- Base of the pedestal of a robot that stands on an injection press.
- Datum: centre of the bolt pattern, with x along the robot's beam and y across it.
- Below: a machined platen with M16 threads at x = -80, 0 and 80, y = ±42 mm.
- Above: a box column of 4 mm mild steel walls. Its side walls run from x = -130 to 135, with outer faces at y = ±71 mm. The end walls stand 3 mm inside those ends.
- The bolts are tightened from inside the column.
- Worst load: a crash stop tips the column toward -x with 5.5 kN m.
- Room on the platen: 300 × 170 mm.
- Oily workshop air; 400 a year.

The foot joins thin walls to a flat platen, so I weld the column to a thick S235 plate. The plate is laser-cut from 20 mm stock. Welding pulls it out of flat, so its underside is milled afterwards, which leaves 19 mm.

It measures 276 × 148 mm. That leaves 3 mm outside each side wall, and 5 to 6 mm beyond their ends, as a land for the weld. An outer bolting flange isn't needed, because the bolts sit inside. Six 17.5 mm holes clear the M16 bolts.

Tipping about the edge at x = -136 mm, the bolts at x = 80 mm take most: 5.5 kN m × 216 / (2 × 68,288 mm²) = 8.7 kN each. The nearest wall is 25 mm away. Over an 80 mm strip, 19 mm thick, that bends the plate with about 45 MPa, well inside what S235 bears. The corners are rounded to 5 mm.

The part in FreeCAD (millimetres):

```python
"""Foot."""

import FreeCAD as App
import Part
from FreeCAD import Vector

CLEARANCE = {3: 3.4, 4: 4.5, 5: 5.5, 6: 6.6, 8: 9, 12: 13.5, 16: 17.5}  # ISO 273, medium
FOOT_X, FOOT_W, FOOT_T, FOOT_HOLES = (-136, 140), 148, 19, ((-80, 0, 80), (-42, 42))  # holes for M16


def bore(shape, d, span, places):
    """Cuts a hole over a span of z at each place (x, y)."""
    return shape.cut([Part.makeCylinder(d / 2, span[1] - span[0], Vector(x, y, span[0])) for x, y in places])


foot = Part.makeBox(FOOT_X[1] - FOOT_X[0], FOOT_W, FOOT_T, Vector(FOOT_X[0], -FOOT_W / 2, 0))
corners = [e for e in foot.Edges if abs(e.BoundBox.ZLength - FOOT_T) < 0.01]
foot = foot.makeFillet(5, corners)
foot = bore(foot, CLEARANCE[16], (0, FOOT_T), [(x, y) for x in FOOT_HOLES[0] for y in FOOT_HOLES[1]])

result = foot
Part.show(result)
```
